- What it is for: the elephant's face of a cube robot, changed without tools. Its trunk holds a loop of 1 mm cord and stands a 5 N tug forward.
- Datum: floor z = 0, body's middle x = y = 0, front toward -y.
- Body's front wall: y = -30 at z = 56.1, leaning in 0.6 degrees downward, 1.6 thick.
- Keyhole in that wall: slot 2.7 wide from z = 9.55 to 13.85, opening to 5.5 wide up to z = 18.15.
- Behind the keyhole: the battery's pocket, its front at y = -26.2, from z = 17.1 up. What enters the keyhole's wide part must stay clear of it.
- Roof channel: 9.8 wide, floor at z = 63.3, from the front edge to y = -7.9, with 2.05 mm pegs at (±2.2, -11) up to z = 65.5.
- The lid, fitted afterwards, closes over the channel; its rib at y = -20.5 stops at z = 65.75. Its front slot is 13.8 wide at the top and ends at z = 67.
- Room: within x = ±32 and y = -41, and off the floor.
- Indoors, handled by children; 20,000 a year.

A tug on the trunk should go into the wall and not pry at the lid. So a T stands behind the trunk's foot: its neck is 2.4 mm wide, its head 5.2 mm. It enters the keyhole's wide part and drops 4.3 mm, while a tongue from the face's top edge drops over the two pegs. The lid then keeps both from rising.

The trunk is a hook 7.5 mm wide and 1.7 mm thick. Its throat is 1.1 mm, enough for the cord, and widens to 4.3 mm at the foot. The arm leans out toward the foot, where a hung loop comes to lie and the lever is short. At the throat, 5 N x 20 mm / 3.6 mm³ = 28 N/mm², which ABS bears briefly.

The face is 2 mm thick; the ears are 1 mm, set back from its front. Three slits cross it above the trunk.

It is injection moulded and pulled off the front. Two slides meet in the trunk's loop and under the T's head; a third forms the tongue's holes.

The model, in build123d:

```python
"""Faceplate."""

import math
from build123d import *

DRAFT = 0.6
SLOPE = math.tan(math.radians(DRAFT))
WALL = 1.6
PLAY = 0.1  # round what only locates
LEAD_IN = 0.3
ROOT_R = 0.5  # inside corners
BODY = 60
BAND_Z = 56.1
FACE_Y = -30.2  # its back
FACE_T = 2
EAR_T = 1
EDGE_R = 0.45
FACE_TOP = 65.5
TRUNK_W = 7.5
FACE_CORNERS = [(23.4, FACE_TOP, 7), (20.1, 36, 8), (TRUNK_W / 2, 27.6, 3)]  # x, z, radius: brow, cheek, chin
EAR_X, EAR_Z, EAR_W, EAR_H, EAR_R = 24.6, 51.5, 10, 25.4, 3
SLIT_Z, SLIT_PITCH, SLIT_W, SLITS = 36.6, 3, 1.2, (7.2, 11, 7.2)
TRUNK_ROOT, TRUNK_FOOT, TRUNK_KNEE = 21.1, 7, 28.5  # heights
TRUNK_T, TRUNK_HEEL = 1.7, 2.5  # thickness, radius of the two bends
TRUNK_OUT, TRUNK_GAP = -38.5, 1.1  # its foot reaches so far; its knee stands so far off the face
TRUNK_FLARE, TRUNK_LIP = 22, 2.1  # degrees, length
TONGUE_W, TONGUE_RIDGE = 9.6, (1, 0.25)  # a low ridge runs along its middle
TONGUE_END, TONGUE_Z = -8, 63.3  # it lies in a channel of the cover
TONGUE_PEGS, TONGUE_PEG_D = [(-2.2, -11), (2.2, -11)], 2.2
ANCHOR_Z, ANCHOR_H = 9.7, 4  # a T behind the trunk drops into a keyhole, so that a pull on the trunk goes into the shell
ANCHOR_NECK, ANCHOR_W, ANCHOR_T = 2.4, 5.2, 1.4
ANCHOR_Y = WALL + (BAND_Z - ANCHOR_Z) * SLOPE + PLAY - BODY / 2  # the face of its head that bears on the shell
UP = (Align.CENTER, Align.CENTER, Align.MIN)


def oblong(x0, x1, y0, y1, z, radius=0):
    with BuildSketch(Plane.XY.offset(z)) as shape:
        with Locations(((x0 + x1) / 2, (y0 + y1) / 2)):
            Rectangle(abs(x1 - x0), abs(y1 - y0))
        if radius:
            fillet(shape.vertices(), radius)
    return shape.sketch


def block(x0, x1, y0, y1, z0, z1, radius=0, mode=Mode.ADD):
    extrude(oblong(x0, x1, y0, y1, z0, radius), z1 - z0, dir=(0, 0, 1), mode=mode)


def rounds(spots, d, z0, z1, d1=None, mode=Mode.ADD):
    """Cylinders or cones along z: d across at z0, d1 at z1."""
    (low, low_d), (high, high_d) = sorted(((z0, d), (z1, d if d1 is None else d1)))
    with Locations(*[(x, y, low) for x, y in spots]):
        if low_d == high_d:
            Cylinder(d / 2, high - low, align=UP, mode=mode)
        else:
            Cone(low_d / 2, high_d / 2, high - low, align=UP, mode=mode)


def trunk_line():
    """The trunk from the side, as (y, z): down the stem's back, up the outer face, round the lip and back inside."""
    front, flare = FACE_Y - FACE_T, math.radians(TRUNK_FLARE)
    knee = front - TRUNK_GAP - TRUNK_T
    lip = (knee - TRUNK_LIP * math.sin(flare), TRUNK_KNEE + TRUNK_LIP * math.cos(flare))
    lip_back = (lip[0] + TRUNK_T * math.cos(flare), lip[1] + TRUNK_T * math.sin(flare))
    inner_foot = TRUNK_OUT + TRUNK_T + (knee - TRUNK_OUT) * TRUNK_T / (TRUNK_KNEE - TRUNK_FOOT)
    return [(FACE_Y, TRUNK_ROOT), (FACE_Y, TRUNK_FOOT), (TRUNK_OUT, TRUNK_FOOT), (knee, TRUNK_KNEE), lip, lip_back,
            (knee + TRUNK_T, TRUNK_KNEE + 0.2), (inner_foot, TRUNK_FOOT + TRUNK_T), (front, TRUNK_FOOT + TRUNK_T), (front, TRUNK_ROOT)]


def anchor():
    """The T behind the trunk"""
    with BuildPart() as tee:
        block(-ANCHOR_W / 2, ANCHOR_W / 2, ANCHOR_Y, ANCHOR_Y + ANCHOR_T, ANCHOR_Z, ANCHOR_Z + ANCHOR_H)
        chamfer(tee.faces().sort_by(Axis.Y)[-1].edges() + [tee.edges().group_by(Axis.Y)[0].sort_by(Axis.Z)[0]], LEAD_IN)
        block(-ANCHOR_NECK / 2, ANCHOR_NECK / 2, FACE_Y, ANCHOR_Y + LEAD_IN, ANCHOR_Z, ANCHOR_Z + ANCHOR_H)
    return tee.part


def tongue_section(y, less):
    with BuildSketch(Plane.XZ.offset(-y)) as section:
        with Locations((0, FACE_TOP)):
            Rectangle(TONGUE_W - 2 * less, FACE_TOP - TONGUE_Z - less, align=(Align.CENTER, Align.MAX))
        fillet(section.vertices().group_by(Axis.Y)[-1], EDGE_R)
    return section.sketch


back = Plane.XZ.offset(-FACE_Y)
with BuildPart() as trunk:
    with BuildSketch(Plane.YZ) as side:
        Polygon(*trunk_line()[::-1], align=None)
        fillet(side.vertices().filter_by_position(Axis.Y, TRUNK_FOOT - PLAY, TRUNK_FOOT + PLAY), TRUNK_HEEL)
        fillet(side.vertices().filter_by_position(Axis.Y, TRUNK_FOOT + TRUNK_T - PLAY, TRUNK_FOOT + TRUNK_T + PLAY), TRUNK_HEEL - TRUNK_T)
    extrude(amount=TRUNK_W / 2, both=True)
    tip = trunk.faces().sort_by(Axis.Z)[-1]
    fillet([e for e in tip.edges() if e.length < TRUNK_W / 2], 1.8)
    flanks = [e for e in trunk.edges() if abs(e.center().X) > TRUNK_W / 4 and abs(e.length - TRUNK_T) > 0.01 and abs(e.center().Z - TRUNK_ROOT) > 0.01]
    fillet(flanks, EDGE_R)
with BuildPart() as face:
    with BuildSketch(back) as outline:
        half = [(x, z) for x, z, _ in FACE_CORNERS] + [(TRUNK_W / 2, TRUNK_ROOT)]
        Polygon(*[(-x, z) for x, z in half], *half[::-1], align=None)
        for _, z, radius in FACE_CORNERS:
            fillet(outline.vertices().filter_by_position(Axis.Y, z - 0.01, z + 0.01), radius)
    extrude(amount=FACE_T)
    fillet([e for e in face.faces().sort_by(Axis.Y)[0].edges() + face.faces().sort_by(Axis.Y)[-1].edges() if e.center().Z > TRUNK_ROOT + 0.01], EDGE_R)
    with BuildSketch(back):
        for k, length in enumerate(SLITS):
            with Locations((0, SLIT_Z + (k - 1) * SLIT_PITCH)):
                SlotOverall(length, SLIT_W)
    extrude(amount=FACE_T, mode=Mode.SUBTRACT)
    fillet([e for wire in face.faces().sort_by(Axis.Y)[0].inner_wires() for e in wire.edges()], 0.2)
with BuildPart() as ear:
    with BuildSketch(back):
        with Locations((EAR_X, EAR_Z)):
            RectangleRounded(EAR_W, EAR_H, EAR_R)
    extrude(amount=EAR_T)
    fillet(ear.edges().filter_by(Axis.Y, reverse=True), 0.35)
with BuildPart() as faceplate:
    add([face.part, trunk.part, ear.part, ear.part.mirror(Plane.YZ)])
    # The tongue lies on the cover and hooks over two pegs under the lid
    thin = (TONGUE_END - FACE_Y) * SLOPE
    loft([tongue_section(FACE_Y - FACE_T / 2, 0), tongue_section(TONGUE_END, thin)], ruled=True)
    with BuildSketch(Plane.YZ):  # fillet under its root
        with Locations((FACE_Y - PLAY, TONGUE_Z + PLAY)):
            Rectangle(ROOT_R + PLAY, ROOT_R + PLAY, align=(Align.MIN, Align.MAX))
        with Locations((FACE_Y + ROOT_R, TONGUE_Z - ROOT_R)):
            Circle(ROOT_R, mode=Mode.SUBTRACT)
    extrude(amount=TONGUE_W / 2 - PLAY, both=True)
    rounds(TONGUE_PEGS, TONGUE_PEG_D, TONGUE_Z, FACE_TOP, mode=Mode.SUBTRACT)
    with BuildSketch(back):
        with BuildLine():
            SagittaArc((-TONGUE_RIDGE[0] / 2, FACE_TOP), (TONGUE_RIDGE[0] / 2, FACE_TOP), TONGUE_RIDGE[1])
            Line((TONGUE_RIDGE[0] / 2, FACE_TOP), (-TONGUE_RIDGE[0] / 2, FACE_TOP))
        make_face()
    extrude(amount=TONGUE_END - FACE_Y, dir=(0, 1, 0))
    add(anchor())

result = faceplate.part
```
